- Guides a small link that is pulled up 6 mm to part a drive's mains filter from earth. It must stop the link there and let it click in at both ends.
- Datum: the link's axis and the board's top face; x across, y along.
- Link: 10.4 (x) by 11 mm (y). At its foot two lugs, 1.9 mm wide and 2.5 mm high, reach x ±6.2. Two spring fingers have noses at x ±5.2, y −5.3 to −2.9, 1 to 1.4 mm up when the link is down; they can bend inward 0.5 mm. Apart from the noses, the link's sides stand back to x ±4.6 there, from y −2 to its end at y −5.5 and over its full height.
- The link already stands on its contacts when this part comes down over it.
- Board: 1.6 mm thick, 1 mm holes at (−5.7, −5.9) and (5.7, 5.9).
- Cover: a window of 13.3 by 13.7 mm, its underside 10.2 mm up.
- Pull on the link: about 12 N. Mains voltage inside.
- 40,000 a year.

A rectangular shaft does the guiding: 10.7 x 11.3 mm at its mouths, with walls of about 1 mm. I mould it in flame-retardant PA6, which slides well and stands beside live contacts. The mould's halves meet halfway up the shaft, so both mouths open slightly outward.

Two slots for the lugs are open at the board, because the socket is lowered over the link. They end 8.5 mm up. A lug 2.5 mm high therefore stops after exactly 6 mm, under 2.1 mm of plastic. The slots widen downward by 3 degrees a side, so that the mould's blades shut off cleanly.

On each side a land stands in the noses' way by 0.45 mm, from 1.85 to 6.55 mm up, with ramps of 50 degrees. The noses rest below it or above it.

Two six-sided pegs crush into the board's holes by their edges and place the socket. They measure 1.1 mm over the corners and 0.95 mm over the flats, so only the edges overlap the 1 mm hole. With 1.2 mm over the corners the flats would measure 1.04 mm, and the whole peg would be larger than its hole. The last 0.6 mm of each peg tapers to 0.8 mm and leads it in. They are too thin to trust with the pull. Two outer ribs take it: they reach about 0.9 mm under the cover's edge, with 0.3 mm of play.

CAD program (CadQuery, mm):

```python
"""Link socket."""

import math
import cadquery as cq

DRAFT = 0.5
SHUT_OFF = 3
BOARD = 1.6
PRESS = 0.1
SLIDE_PLAY = 0.3
FILTER_TOP = 129
LINK_TRAVEL = 6
LINK_BODY, LINK_SOCKET, SOCKET_HEIGHT, LINK_LUG = (10.4, 11), (12.8, 13.2), 10.6, (1.9, 2.5)
CLICK_Y = (-LINK_BODY[1] / 2, -2.3)
CLICK_NOSE_Z = (1, 1.4)
CLICK = 0.45
CLICK_RAMP = 50
SOCKET_PEGS, SOCKET_PEG_HOLE, SOCKET_RIB = [(-5.7, -5.9), (5.7, 5.9)], 1, (2, 1.2)
SOCKET_PEG_TIP = (0.8, 0.6)  # over the corners at its end, and its length
COVER_WALL = 1.8
LEDGE_TOP = 141


def nose(foot, crest, land, ramp):
    """A detent's side view: from the foot to a land at the crest, with a ramp of so many degrees below and above."""
    rise = abs(crest - foot) / math.tan(math.radians(ramp))
    return [(foot, land[0] - rise), (crest, land[0]), (crest, land[1]), (foot, land[1] + rise)]


def lug_slots():
    """The link's lugs rise in them"""
    height = LINK_LUG[1] + LINK_TRAVEL
    spread = 2 * height * math.tan(math.radians(SHUT_OFF))  # the slots are widest at the bottom
    x = (LINK_BODY[0] + LINK_SOCKET[0]) / 4
    return (
        cq.Workplane("XY")
        .pushPoints([(-x, 0), (x, 0)])
        .rect((LINK_SOCKET[0] - LINK_BODY[0]) / 2 + spread, LINK_LUG[0] + SLIDE_PLAY + spread)
        .extrude(height, taper=SHUT_OFF)
    )


half = LINK_BODY[0] / 2
land = (CLICK_NOSE_Z[1] + CLICK, CLICK_NOSE_Z[0] + LINK_TRAVEL - CLICK)

part = cq.Workplane("XY").rect(*LINK_SOCKET).extrude(SOCKET_HEIGHT, taper=DRAFT)

# The bore narrows from both mouths to the middle
mouth = (
    cq.Workplane("XY")
    .rect(LINK_BODY[0] + SLIDE_PLAY, LINK_BODY[1] + SLIDE_PLAY)
    .extrude(SOCKET_HEIGHT / 2, taper=DRAFT)
)
part = part.cut(mouth).cut(mouth.mirror("XY", (0, 0, SOCKET_HEIGHT / 2)))
part = part.cut(lug_slots())

# Pegs too small for ribs: their six edges crush in the round hole, and the flats stay clear of it. Tapered tips lead them in.
for x, y in SOCKET_PEGS:
    peg = cq.Workplane("XY", origin=(x, y, 0)).polygon(6, SOCKET_PEG_HOLE + PRESS).extrude(-BOARD)
    tip = (
        cq.Workplane("XY", origin=(x, y, -BOARD - SOCKET_PEG_TIP[1]))
        .polygon(6, SOCKET_PEG_TIP[0])
        .workplane(offset=SOCKET_PEG_TIP[1])
        .polygon(6, SOCKET_PEG_HOLE + PRESS)
        .loft(ruled=True)
    )
    part = part.union(peg).union(tip)

for side in (-1, 1):
    click = (
        cq.Workplane("XZ", origin=(0, CLICK_Y[1], 0))
        .polyline(nose(side * (half + SLIDE_PLAY), side * (half - CLICK), land, CLICK_RAMP))
        .close()
        .extrude(CLICK_Y[1] - CLICK_Y[0] + SLIDE_PLAY)
    )
    part = part.union(click)

# Two ribs reach under the cover's ledge and take the pull on the link
rib_y = (LINK_SOCKET[1] / 2 - 0.5, LINK_SOCKET[1] / 2 + SOCKET_RIB[1])
rib_middle = (rib_y[0] + rib_y[1]) / 2
ribs = (
    cq.Workplane("XY")
    .pushPoints([(0, -rib_middle), (0, rib_middle)])
    .rect(SOCKET_RIB[0], rib_y[1] - rib_y[0])
    .extrude(LEDGE_TOP - COVER_WALL - SLIDE_PLAY - FILTER_TOP, taper=DRAFT)
)

result = part.union(ribs)
```
